A robot's depth camera, 99 x 20 x 23 mm and 76 g, has to sit above a neck servo that tilts it 60 degrees forward and back, on two robots a year. The tilt axis ends in two discs whose faces are 40 mm apart, each with M2 threads on a 16 mm circle, and the servo's body reaches 35 mm behind this axis and 20 mm above it. The camera has a 1/4-20 socket in its base and is held from below by a thumb screw with a head 14 mm wide and 9 mm high; the servo stalls at 1.8 N m.

Both discs should carry the camera, so the part is a U that straddles the servo with the camera on its bridge. The gap is 40.4 mm, and bevels at the mouth lead the servo in.

Full backward tilt sets the height. The camera's seat is 55 mm from the axis; less the 3 mm bridge and the 9 mm screw head, 43 mm remain. At 60 degrees the servo's rear edge reaches at most 35 x sin 60° + 20 x cos 60° = 40 mm, so the head passes with about 3 mm.

The fork is 22 mm wide, a little more than the camera's depth, and 3 mm thick. If one cheek took the full stall torque, it would see 1,800 / 200 = 9 MPa across its screw holes, so solid PETG will do. It is printed on its edge: the layers then run round the U, and bending at the corners doesn't pull them apart. The inner corners have 3 mm fillets.

CAD program (build123d, mm):

```python
"""Camera fork, drawn upside down: the tilt axis is the y axis, and the camera's seat lies at z = -55."""

import math
from collections import namedtuple
from build123d import *

CLEAR = {2: 2.4, 2.5: 2.9, 3: 3.4, 4: 4.5, 5: 5.5}
PLAY = 0.2  # a side, between a fork or channel and what slides into it; the screws draw it up
NECK_Z = 1192
HEIGHT = 1270
Servo = namedtuple("Servo", "width length top lug case face cover cover_end disc circle thread lugs")
NECK = Servo(36, 46.5, 11.25, 18, 18, 20, 0, 0, 20.5, 16, 2, ())
CAMERA, CAMERA_THREAD = (99, 20, 23), 6.35  # 1/4-20 UNC tripod socket
CAMERA_RISE, CAMERA_FORK_W, FORK_WALL = HEIGHT - CAMERA[2] - NECK_Z, 22, 3
DOWN = (0, 0, -1)
HANGING = (Align.CENTER, Align.CENTER, Align.MAX)


def at_y(y):
    """Sketch plane (x, z) that extrudes toward -y."""
    return Plane.XZ.offset(-y)


def aim(at, z, y=None):
    """A place whose z and y axes point the given ways."""
    return Location(Plane(at, z_dir=z) if y is None else Plane(at, x_dir=Vector(y).cross(Vector(z)), z_dir=z))


def turned(point, angle):
    c, s = math.cos(math.radians(angle)), math.sin(math.radians(angle))
    return point[0] * c - point[1] * s, point[0] * s + point[1] * c


def pair(*points):
    """The points and their mirror images."""
    return [(side * u, v) for u, v in points for side in (-1, 1)]


def moved(points, by, angle=0):
    return [(by[0] + u, by[1] + v) for u, v in (turned(p, angle) for p in points)]


def ring(points, angles):
    return [turned(p, a) for a in angles for p in points]


def disc_screws(servo, at=(0, 0)):
    return moved(ring([(servo.circle / 2, 0)], range(45, 360, 90)), at)


def span(u0, u1, v0, v1, mode=Mode.ADD):
    with Locations(((u0 + u1) / 2, (v0 + v1) / 2)):
        Rectangle(abs(u1 - u0), abs(v1 - v0), mode=mode)


def holes(points, d):
    with Locations(*points):
        Circle(d / 2, mode=Mode.SUBTRACT)


def round_off(points, radius):
    """Fillets the sketch's corners at these points."""
    fillet([vertices().sort_by_distance((*p, 0))[0] for p in points], radius)


def disc_holes(servo, at=(0, 0)):
    """The pattern of a servo's output disc."""
    holes(disc_screws(servo, at), CLEAR[servo.thread])
    holes([at], servo.circle / 2 - 1)


def bores(places, d, depth):
    """Flat-bottomed holes that go down from each place."""
    with Locations(*places):
        Cylinder(d / 2, depth, align=HANGING, mode=Mode.SUBTRACT)


inside, mouth = NECK.face + PLAY, CAMERA_FORK_W / 2
with BuildPart() as fork:
    with BuildSketch(at_y(inside + FORK_WALL)):
        span(-mouth, mouth, -CAMERA_RISE, mouth)
        chamfer(vertices().group_by(Axis.Y)[-1], 4.5)
        disc_holes(NECK)
    extrude(amount=2 * (inside + FORK_WALL))
    with BuildSketch(Plane.YZ):
        span(-inside, inside, FORK_WALL - CAMERA_RISE, mouth)
        round_off(pair((inside, FORK_WALL - CAMERA_RISE)), 3)
        Polygon((-inside, mouth - 0.8), (inside, mouth - 0.8), (inside + 0.8, mouth), (-inside - 0.8, mouth), align=None)  # leads the servo in
    extrude(amount=CAMERA_FORK_W, both=True, mode=Mode.SUBTRACT)
    bores([aim((0, 0, -CAMERA_RISE), DOWN)], CAMERA_THREAD + 0.35, FORK_WALL)

result = fork.part
```
